Behind the legs of a wheeled robot, two upright 40 mm square steel tubes serve as braces and as push handles, and one piece must tie their tops to the hip frame; 100 are needed a year. Seen from above, with the waist's axis as origin and y to the rear, the tubes stand at x ±146, y 145. The hip frame is a 12 mm thick upright plate centred on y −9, whose level underside has M5 threads at x ±14 and rests on the top of this piece; the covers leave a slot 52 mm wide round it there, ending at y −21. A level push of 100 N from any side is the most it passes on, indoors.

The three points lie at one level, so a flat T is enough: one laser-cut blank of 6 mm mild steel, with no bends. Steel lets the tubes be welded straight to it, and the whole frame is coated afterwards.

The crossbar is 342 × 50 mm. It overhangs the 40 mm tubes by 5 mm all round, which leaves a ledge for the fillet weld. The stem is 48 mm wide, 2 mm clear of the slot at each side, and ends at y −19. A 20 mm radius eases the corners where it meets the bar.

A sideways push of 100 N at the hip screws bends the stem where it meets the bar: 100 × 129 mm on a section 48 mm deep and 6 mm thick is 5.6 MPa. Two 5.5 mm holes take M5 screws from below, so the welded frame can be unbolted from the hips.

The model, in build123d:

```python
"""Stay yoke."""

import functools
import math
from typing import NamedTuple
from build123d import *

PELVIS_Z = 900
DOWN = (0, 0, -1)
UP = (0, 0, 1)
HERE = Location()


def toward(at, way, across=None):
    """A place whose z axis points along way, and its x axis along across."""
    return Plane(at, x_dir=across, z_dir=way).location


def outline(*corners):
    """A flat outline through corners (x, y) or (x, y, radius)."""
    with BuildSketch() as flat:
        Polygon(*[c[:2] for c in corners], align=None)
        for c in (c for c in corners if len(c) > 2):
            fillet(flat.vertices().sort_by_distance((*c[:2], 0))[0], c[2])
    return flat.sketch.face()


def mirrored(*half):
    """Corners of an outline that is the same to both sides of the y axis."""
    return [*half, *[(-c[0], *c[1:]) for c in reversed(half) if c[0]]]


def profile(*corners):
    """Half a section of a round piece, on the XZ plane: corners (r, z) or (r, z, chamfer)."""
    points = []
    for before, c, after in zip(corners[-1:] + corners[:-1], corners, corners[1:] + corners[:1]):
        here = Vector(c[0], 0, c[1])
        points += [here + (Vector(n[0], 0, n[1]) - here).normalized() * c[2] for n in (before, after)] if len(c) > 2 else [here]
    return Face(Wire.make_polygon(points))


def turned(*corners, spot=HERE):
    return Solid.revolve(profile(*corners), 360, Axis.Z).moved(spot)


def cut(*tools):
    add(list(tools), mode=Mode.SUBTRACT, clean=False)


CAP = "ISO4762"
SUNK = "ISO10642"
CLEARANCE = {2: 2.4, 2.2: 2.6, 2.5: 2.9, 2.9: 3.4, 3: 3.4, 4: 4.5, 5: 5.5, 6: 6.6, 8: 9}


class Fixing(NamedTuple):
    """Screws of one size. A seat lies on the face of the threaded piece, its z axis toward the head; grip is what the screw clamps."""

    kind: str
    d: float
    length: float
    grip: float
    seats: list

    def moved(self, spot):
        return self._replace(seats=[spot * seat for seat in self.seats])

    def seen_from(self, spot):
        return self.moved(spot.inverse())

    def some(self, first, count):
        return self._replace(seats=self.seats[first : first + count])


def fixing(kind, d, length, grip, way, points):
    return Fixing(kind, d, length, grip, [toward(p, way) for p in points])


def cleared(fix, sunk=0):
    """Clearance holes, countersunk for such heads, or counterbored sunk deep."""
    r, head = CLEARANCE[fix.d] / 2, 1.12 * fix.d if fix.kind == SUNK else math.ceil(1.9 * fix.d + 0.6) / 2
    top = [(r, fix.grip - head + r), (head, fix.grip), (0, fix.grip)] if fix.kind == SUNK else [(r, fix.grip), (head, fix.grip), (head, fix.grip + sunk), (0, fix.grip + sunk)] if sunk else [(r, fix.grip), (0, fix.grip)]
    return [turned((0, -0.1), (r, -0.1), *top, spot=seat) for seat in fix.seats]


STAY_X = 146
STAY_Y = 145
STAY_TOP = 809
STAY_PLATE = 6
POST = 50
POST_Y = 22
POST_FRONT = POST_Y - POST / 2
ARCH_T = 12
ARCH_Y = POST_FRONT - ARCH_T / 2
YOKE_FIX = fixing(CAP, 5, 16, STAY_PLATE, DOWN, [(x, ARCH_Y, STAY_TOP + STAY_PLATE - PELVIS_Z) for x in (-14, 14)])


@functools.cache
def make_stay_yoke():
    with BuildPart() as yoke:
        extrude(outline(*mirrored((24, ARCH_Y - 10, 4), (24, STAY_Y - 25, 20), (STAY_X + 25, STAY_Y - 25, 8), (STAY_X + 25, STAY_Y + 25, 8))), STAY_PLATE, dir=UP)
        cut(*cleared(YOKE_FIX.seen_from(Pos(0, 0, STAY_TOP - PELVIS_Z))))
    return yoke.part


result = make_stay_yoke()
```
